- Hangs a screw-holding nozzle from a small sprung slide, round the bit of an automatic screwdriver.
- Datum: bit axis at x = y = 0; z = 0 at the nozzle's tip.
- Rail block: front face at y = 30, centre at z = 197, 27 mm wide and 45 mm long, M3 threads on a 20 mm square.
- Nozzle holder: back face at y = 24, z = 54 to 66. It takes one M5 screw and two 3 mm dowels.
- A spring lug, at z = 148 to 158, is fixed behind the arm by two M3 countersunk screws, 11 mm apart at mid-height.
- The screwdriver's seat ends at y = 22, and the body above it at y = 21.5. Its bracket straddles the arm with a slot 33 mm wide, up to z = 231; the arm rises 14 mm in it.
- The spring gives only 10 N. In a crash, the table can push the nozzle along y with 120 N.
- The nozzle must return to the bit's axis after removal. 200 a year.

Holder and rail block leave exactly 6 mm between them, so the arm is a flat plate of that thickness, 22 mm wide. It widens to 31 mm at the block, 1 mm clear of the slot on each side, with 2.8 mm radii where it steps out.

The crash decides the alloy. At the lug's two countersunk holes, 153 mm above the tip, 120 N gives 18,400 N mm. The section left there has I of about 240 mm⁴, so the stress is near 240 MPa. That is about where 6061-T6 yields; 7075-T6 has twice the strength at the same thickness.

A lip 2 mm high lies against one side of the rail block and sets the arm square, which four screws in clearance holes can't do. The holes for the holder's dowels, 14 mm apart, are reamed together with the holder. The arm is milled from plate in two set-ups.

The model, in FreeCAD:

```python
"""Nozzle arm. Here z = 0 is the underside of the screwdriver's seat, 141 mm above the nozzle's tip."""

import FreeCAD as App
import Part
from FreeCAD import Vector

CLEARANCE = {3: 3.4, 4: 4.5, 5: 5.5, 6: 6.6, 8: 9}  # ISO 273 medium
COUNTERBORE = {3: 6.5, 4: 8, 5: 10, 6: 11, 8: 14}
SUNK_HEAD = 2.24  # ISO 10642: head over thread diameter
PLATE = 8
BACK = Vector(0, 1, 0)


class MGN12:
    """A miniature profile rail and its block."""
    block_w = 27
    along = 20
    across = 20


DRIVER_D = 44
BRACKET_Y = DRIVER_D / 2
BLOCK_Y = BRACKET_Y + PLATE
DATUM_LIP = 2  # bracket and arm each lie against the datum side of their block
NOZZLE_BLOCK_Z = 56
LUG_Z = (7, 17)
ARM_W, ARM_T, ARM_HEAD, HOLDER_Z = 22, 6, (MGN12.block_w + 2 * DATUM_LIP, 30), (-87, -75)
ARM_Y = (BLOCK_Y - ARM_T, BLOCK_Y)


def span(size, middle=0):
    return middle - size / 2, middle + size / 2


def corners(along, across, middle=(0, 0)):
    return [(x, y) for x in span(along, middle[0]) for y in span(across, middle[1])]


def mid(ends):
    return (ends[0] + ends[1]) / 2


def block(x, y, z):
    """A box between three pairs of coordinates."""
    return Part.makeBox(x[1] - x[0], y[1] - y[0], z[1] - z[0], Vector(x[0], y[0], z[0]))


def bore(d, y, places):
    """Cutters along y at places (x, z)."""
    return [Part.makeCylinder(d / 2, y[1] - y[0], Vector(px, y[0], pz), BACK) for px, pz in places]


def countersink(mouth, hole, y, places):
    """Conical cutters that narrow toward the back from their mouth at y."""
    return [Part.makeCone(mouth / 2, hole / 2, (mouth - hole) / 2, Vector(px, y, pz), BACK) for px, pz in places]


def datum_lip(z):
    return block((MGN12.block_w / 2, MGN12.block_w / 2 + DATUM_LIP), (BLOCK_Y, BLOCK_Y + DATUM_LIP), span(ARM_HEAD[1], z))


ARM_SCREWS = corners(MGN12.across, MGN12.along, (0, NOZZLE_BLOCK_Z))
ARM_SEAT_Y = BLOCK_Y - 5
LUG_SCREWS = [(x, mid(LUG_Z)) for x in span(11)]
HOLDER_SCREW = [(0, mid(HOLDER_Z))]
HOLDER_DOWELS = [(x, mid(HOLDER_Z)) for x in span(14)]

head_z = span(ARM_HEAD[1], NOZZLE_BLOCK_Z)
arm = block(span(ARM_W), ARM_Y, (HOLDER_Z[0], NOZZLE_BLOCK_Z))
arm = arm.fuse(block(span(ARM_HEAD[0]), ARM_Y, head_z)).removeSplitter()

# inner corners between arm and head
inner = [e for e in arm.Edges
         if abs(abs(e.CenterOfMass.x) - ARM_W / 2) < 1e-4 and abs(e.CenterOfMass.z - head_z[0]) < 1e-4]
arm = arm.makeFillet(2.8, inner)
arm = arm.fuse(datum_lip(NOZZLE_BLOCK_Z)).removeSplitter()

holes = bore(CLEARANCE[3], ARM_Y, ARM_SCREWS + LUG_SCREWS)
holes += bore(COUNTERBORE[3], (ARM_SEAT_Y - ARM_T, ARM_SEAT_Y), ARM_SCREWS)
holes += countersink(SUNK_HEAD * 3, CLEARANCE[3], ARM_Y[0], LUG_SCREWS)
holes += bore(CLEARANCE[5], ARM_Y, HOLDER_SCREW)
holes += bore(3, ARM_Y, HOLDER_DOWELS)
for hole in holes:
    arm = arm.cut(hole)

result = arm.removeSplitter()
Part.show(result)
```
